The yoke joins a switch's plastic handle to its mechanism. Datum: the pivot axis; x across from the middle, y up, z toward the handle, which points straight forward.

- It straddles a frame 40.4 mm wide and rocks on two 4.5 mm studs that stand out 2.2 mm from the frame's sides.
- It must drop onto the studs from the front. Springs then hold it there.
- Three 5 mm cross pins are riveted into it at (y, z) = (0, 31), (-12.8, 19.7) and (16.2, 15.6).
- Two springs pull the first pin back toward the pivot, with 310 N each.
- The handle's saddle, 17.4 mm wide in y and 21 in x, seats at z 38.1, with a 2.9 mm screw on the centre line. A groove in it, 14.3 mm wide in y and 2 mm deep, fits over the yoke.
- A hand may push with 150 N at z 60.
- It swings 14° up and 17.5° down. A fixed push button at x 16.2 to 19.7, with its upper face at y -15.5, must stay clear.

Two legs and a bridge make a natural folded part, so it is stamped from 2 mm P355 sheet. The legs stand 40.8 mm apart inside, 0.2 mm clear of the frame on each side.

Each leg ends in an open notch, 4.6 mm wide. It drops over the stud, and the springs' pull keeps it seated, so the pivot needs no fastening. The leg spreads into arms that reach the three pins. Their holes are drilled through both legs after folding, so that they line up.

The bridge is 14 mm wide under the saddle. Toward the right-hand fold it must narrow on its lower side to 3.8 mm from the centre line. At full swing that edge reaches y -15.1, just 0.4 mm from the button.

The narrow fold still has 10.8 x 2 mm in each leg. The hand's 150 N, 26 mm above it, bends the legs there with about 50 MPa. The bridge between saddle and fold has the harder task, for the push twists it. 150 N x 22.9 mm, shared by two sides, is 1720 N mm on each 10.8 x 2 mm section. That gives about 130 MPa of shear, equivalent to 230 MPa in tension, and P355 yields at 355 MPa.

The model, in CadQuery:

```python
"""Yoke."""

import math

import cadquery as cq


def turned(x, y, angle):
    a = math.radians(angle)
    return (x * math.cos(a) - y * math.sin(a), x * math.sin(a) + y * math.cos(a))


PIN_D = 5
PIN_PLAY = 0.1
SPRING_ARM, RESET_ARM, LOCK_ARM = (0, 31), turned(0, 23.5, 33), turned(0, 22.5, -46)
SHEET = 2
BEND_R = 2
YOKE_X = 20.4
STUD_D = 4.5
YOKE_TOP = 38.1
YOKE_HALF = 7
YOKE_NECK = 3.8
SCREW_HOLE = 3.3
NOTCH = (STUD_D + PIN_PLAY) / 2
YOKE_FOLD = YOKE_TOP - SHEET - BEND_R
YOKE_SEAT = [(-14, -YOKE_NECK, 2), (-11, -YOKE_HALF, 2), (11, -YOKE_HALF, 2), (14, -YOKE_NECK, 2)]  # beside it the test button passes
YOKE_LEG = [(-YOKE_NECK, YOKE_FOLD, 0), (-YOKE_NECK, YOKE_FOLD - 0.7, 1), (-21, 21.5, 5.5), (-6.5, 2.5, 3), (-6.5, -3, 2.5),
            (-NOTCH, -3, 1), (-NOTCH, NOTCH, NOTCH - 0.02), (NOTCH, NOTCH, NOTCH - 0.02), (NOTCH, -3, 1),
            (6.5, -3, 2.5), (6.5, 1.5, 3), (26, 16.5, 4.8), (YOKE_HALF, 27, 4), (YOKE_HALF, YOKE_FOLD, 0)]
YOKE_HOLES = [(arm, PIN_D) for arm in (SPRING_ARM, RESET_ARM, LOCK_ARM)]


def plate(workplane, corners, thickness, holes=()):
    """A flat piece on a workplane, from its corners (x, y, radius) and holes (centre, diameter)."""
    points = [c[:2] for c in corners]
    outline = cq.Sketch().polygon([*points, points[0]])
    for x, y, *r in corners:
        if any(r):
            outline = outline.vertices(cq.NearestToPointSelector((x, y, 0))).fillet(r[0]).reset()
    for centre, d in holes:
        outline = outline.push([centre]).circle(d / 2, mode="s").reset()
    return workplane.placeSketch(outline).extrude(thickness)


def fold(width, thickness):
    """A quarter bend of the mechanism's sheet about the y axis, from +x to +z."""
    return (
        cq.Workplane("XZ")
        .circle(BEND_R + thickness)
        .circle(BEND_R)
        .extrude(width / 2, both=True)
        .intersect(cq.Workplane().box(10, 2 * width, 10, centered=(False, True, False)))
    )


edge = YOKE_X - BEND_R
leg = plate(cq.Workplane("YZ", origin=(YOKE_X, 0, 0)), YOKE_LEG, SHEET, YOKE_HOLES)
bend = fold(YOKE_HALF + YOKE_NECK, SHEET).translate((edge, (YOKE_HALF - YOKE_NECK) / 2, YOKE_FOLD))
side = leg.union(bend)
seat = plate(
    cq.Workplane("XY", origin=(0, 0, YOKE_TOP - SHEET)),
    [(-edge, -YOKE_NECK), *YOKE_SEAT, (edge, -YOKE_NECK), (edge, YOKE_HALF), (-edge, YOKE_HALF)],
    SHEET,
    [((0, 0), SCREW_HOLE)],
)

result = seat.union(side).union(side.mirror("YZ"))
```
